A drone's battery rests in a smooth plastic trough under a strap. Give it a surface that keeps it from creeping in flight and on landing.

The trough floor has a recess 34.6 x 112.6 mm, 0.5 mm deep, with 3 mm corners. From the recess's centre, y toward the nose, four rubber mounting buttons come up through the floor at x = ±15, y = -3 and y = -25. They are 6 mm across, end level with the floor, and must stay reachable with the pack out.

The pack weighs 0.286 kg and measures 118 x 37 x 26 mm, or 28 mm high when swollen. From the bottom of the recess to the ceiling there are 30.1 mm. It is pushed in from the nose end many times a week, and a rough landing shoves it with 21 N. Behind the pack stands the trough's end wall. Ahead of it is only a low sill, 2 mm above the floor, whose 45° face meets the pack's rounded edge. Yearly need: 25.

Friction is the whole job, so the pad is EPDM rubber, cut from self-adhesive sheet that bonds to the recess. At a friction of about 0.6, holding 21 N takes 21 / 0.6 = 35 N of pressing force. The pack's weight gives only 2.8 N, so the strap must be pulled tight enough to press with the other 32 N. Under a slack strap the pack slips. The end wall stops it toward the tail, but the sill can't be trusted toward the nose: it reaches only 1.5 mm above the pack's underside, and at a friction of 0.3 on its 45° face 2.8 x 1.3 / 0.7 = 5 N pushes the pack up and over. So before each flight, pull the strap tight and tug the pack toward the nose: it must not move.

Thickness is a balance. The pad must stand above the recess's edge or the pack would rest on plastic, while a swollen pack leaves 2.1 mm in height. At 1 mm it stands 0.5 mm proud and leaves 1.1 mm above the pack. The other half of its thickness lies in the recess, which shields its edge when a pack is pushed in.

It measures 34 x 112 mm with 3 mm corners, 0.3 mm a side smaller than the recess. Four notches, 7 mm wide and open to the sides, leave the 6 mm buttons free. Two windows of 14 x 30 mm take out about 1 g of rubber, and leave 4.5 mm between window and notch.

The part in FreeCAD (millimetres):

```python
"""Grip pad. Rubber sheet that keeps the battery from sliding"""

import math
import FreeCAD as App
import Part
from FreeCAD import Vector

BATTERY_Y = 0
GRIP_W = 34
GRIP_L = 112
GRIP_T = 1
GRIP_WINDOW = (14, 30)
MAIN_Y = -14  # middle of the four buttons
DAMPER_X = 15
DAMPER_Y = 11
DAMPER_BUTTON_D = 6
SIDES = (1, -1)


def four(x, y, middle=0):
    return [(i * x, middle + j * y) for j in SIDES for i in SIDES]


def rounded_plate(width, length, radius, y=0):
    plate = Part.makeBox(width, length, GRIP_T, Vector(-width / 2, y - length / 2, 0))
    corners = [e for e in plate.Edges if e.BoundBox.ZLength > GRIP_T / 2]
    return plate.makeFillet(radius, corners)


def slot(x, y, spacing, width):
    h, r = spacing / 2, width / 2
    edges = [
        Part.LineSegment(Vector(x - h, y - r, 0), Vector(x + h, y - r, 0)),
        Part.Arc(Vector(x + h, y - r, 0), Vector(x + h + r, y, 0), Vector(x + h, y + r, 0)),
        Part.LineSegment(Vector(x + h, y + r, 0), Vector(x - h, y + r, 0)),
        Part.Arc(Vector(x - h, y + r, 0), Vector(x - h - r, y, 0), Vector(x - h, y - r, 0)),
    ]
    wire = Part.Wire([e.toShape() for e in edges])
    return Part.Face(wire).extrude(Vector(0, 0, GRIP_T))


DAMPERS = four(DAMPER_X, DAMPER_Y, MAIN_Y)

pad = rounded_plate(GRIP_W, GRIP_L, 3)
for s in SIDES:
    pad = pad.cut(rounded_plate(*GRIP_WINDOW, 3, y=s * GRIP_L / 5))
for x, y in DAMPERS:  # the dampers' buttons stay within reach
    pad = pad.cut(slot(math.copysign(GRIP_W / 2, x), y - BATTERY_Y, GRIP_W - 2 * DAMPER_X, DAMPER_BUTTON_D + 1))

result = pad
Part.show(result)
```
